A carbon contact earths the end of a spindle shaft, just outside the motor's lid. It needs a cap that carries its leaf spring and keeps its dust in.

Datums are the lid's outer face and the axis. The shaft's tip, 4 mm across, stands 1 mm out of the lid. The leaf is 5 mm wide and runs from 3 mm beyond the axis to 28 mm on the other side; the last 11 mm lie on a flat seat that must be 5 mm above the lid and face it. The rest must flex freely.

The lid ends 31 mm from the axis and is 4.5 mm thick. A cable clamp curves round the near end at 5 mm radius, about a point 1 mm beyond the axis. A 4.5 mm screw head sits 26.6 mm along and 7.1 mm to one side. Height is free up to 15 mm. We need 200 a year.

The neighbours leave a narrow strip, so the cap is a long rounded bar, 9 mm wide and 36 mm long. Its near end has a 4.5 mm radius and stays 0.5 mm from the clamp; its far end stops 30.5 mm from the axis. It passes the screw head with nearly 0.4 mm to spare.

A pocket 6 mm wide, 32 mm long and 5 mm deep gives the leaf 0.5 mm all round, and its floor is the spring's seat. Above it I keep 4 mm of metal, enough for two M2 threads that take the spring's screws. The side walls are 1.5 mm thick.

There is no room for screws at the ends. Two ears at 15 mm along, with holes 14 mm apart, take M2 × 12 screws that reach 3 mm into the lid.

At this volume I mill it from 6061: pocket, outline and holes from the open side, then over to face the height and tap.

The part in CadQuery (millimetres):

```python
"""Brush cap."""

import cadquery as cq

CLEAR = {1.6: 1.8, 2: 2.4, 2.5: 2.9, 4: 4.5}
LEAF_W = 5
LEAF_TIP = 3
LEAF_END = 28
LEAF_SCREWS = (20, 25)
CAP_W = 9
CAP_H = 9
CAP_ENDS = (-1, 26)
CAP_ROOM_H = 5
CAP_ROOM_GAP = 0.5
CAP_EAR_Y, CAP_EAR_W, CAP_SCREW_PITCH = 15, 5, 14
LEAF_HOLES = [(0, y) for y in LEAF_SCREWS]
CAP_HOLES = [(side * CAP_SCREW_PITCH / 2, CAP_EAR_Y) for side in (-1, 1)]


def cap_body():
    ears = (
        cq.Workplane("XY")
        .center(0, CAP_EAR_Y)
        .slot2D(CAP_SCREW_PITCH + CAP_EAR_W, CAP_EAR_W)
        .extrude(CAP_H)
    )
    inner_corners = cq.selectors.BoxSelector(
        (-CAP_W / 2 - 0.5, CAP_EAR_Y - CAP_EAR_W / 2 - 0.5, 0),
        (CAP_W / 2 + 0.5, CAP_EAR_Y + CAP_EAR_W / 2 + 0.5, CAP_H),
    )
    return (
        cq.Workplane("XY")
        .center(0, sum(CAP_ENDS) / 2)
        .slot2D(CAP_ENDS[1] - CAP_ENDS[0] + CAP_W, CAP_W, 90)
        .extrude(CAP_H)
        .union(ears)
        .edges("|Z")
        .edges(inner_corners)
        .fillet(2)
    )


def cap_room():
    return (
        cq.Workplane("XY")
        .center(0, (LEAF_END - LEAF_TIP) / 2)
        .rect(LEAF_W + 2 * CAP_ROOM_GAP, LEAF_END + LEAF_TIP + 2 * CAP_ROOM_GAP)
        .extrude(CAP_ROOM_H)
        .edges("|Z")
        .fillet(1.5)
    )


result = (
    cap_body()
    .cut(cap_room())
    .faces(">Z")
    .workplane(origin=(0, 0, 0))
    .pushPoints(CAP_HOLES)
    .hole(CLEAR[2])
    .faces(">Z")
    .workplane(origin=(0, 0, 0))
    .pushPoints(LEAF_HOLES)
    .hole(2)
)
```
